The robot's counterbalance is a pulling hydraulic cylinder. This part guides its rod where the rod leaves the aluminium cylinder head.

The rod is 40 mm in diameter, ground and hard chromed, and moves at up to 0.33 m/s in oil. Measured from the end of the barrel's seat, the head has 44.5 mm of length left to its outer face. A rod seal, 50 mm outside and 10 mm long, and a wiper, 50 mm outside and 7 mm long, need their places in it too, with solid metal between them. The seal goes in from the barrel's side and must not creep back out.

Allow for 3 kN of side load with the rod fully out. We need 400 a year.

Seal and wiper take 17 of the 44.5 mm. A bush of 22 mm leaves a wall of 5.5 mm between them, against which the seal rests. The bush follows the seal into the same 50 mm bore and so shuts it in.

The side load of 3 kN on 40 × 22 mm is 3.4 N/mm², which is light for phosphor bronze. Bronze also runs well on chromed steel in oil.

The outside is 50.08 mm, for a press fit. Pressing closes the bore by about 0.05 mm. It is therefore turned to 40.12 mm and ends near 40.07 mm, a running clearance of 0.07 mm on the rod. Bore and seat are turned in one chucking, so they are concentric. All edges have a 0.5 mm lead-in, for the press and for the rod.

The part in CadQuery (millimetres):

```python
"""Rod bush."""

import cadquery as cq

BUSH_FIT = 0.08
PLAY = 0.04
LEAD_IN = 0.5
OUTSIDE, INSIDE, LENGTH = 50 + BUSH_FIT, 40 + 3 * PLAY, 22  # the bushes close by 0.05 when pressed in

result = (
    cq.Workplane("XY")
    .circle(OUTSIDE / 2)
    .circle(INSIDE / 2)
    .extrude(LENGTH)
    .faces("|Z")
    .edges()
    .chamfer(LEAD_IN)
)
```
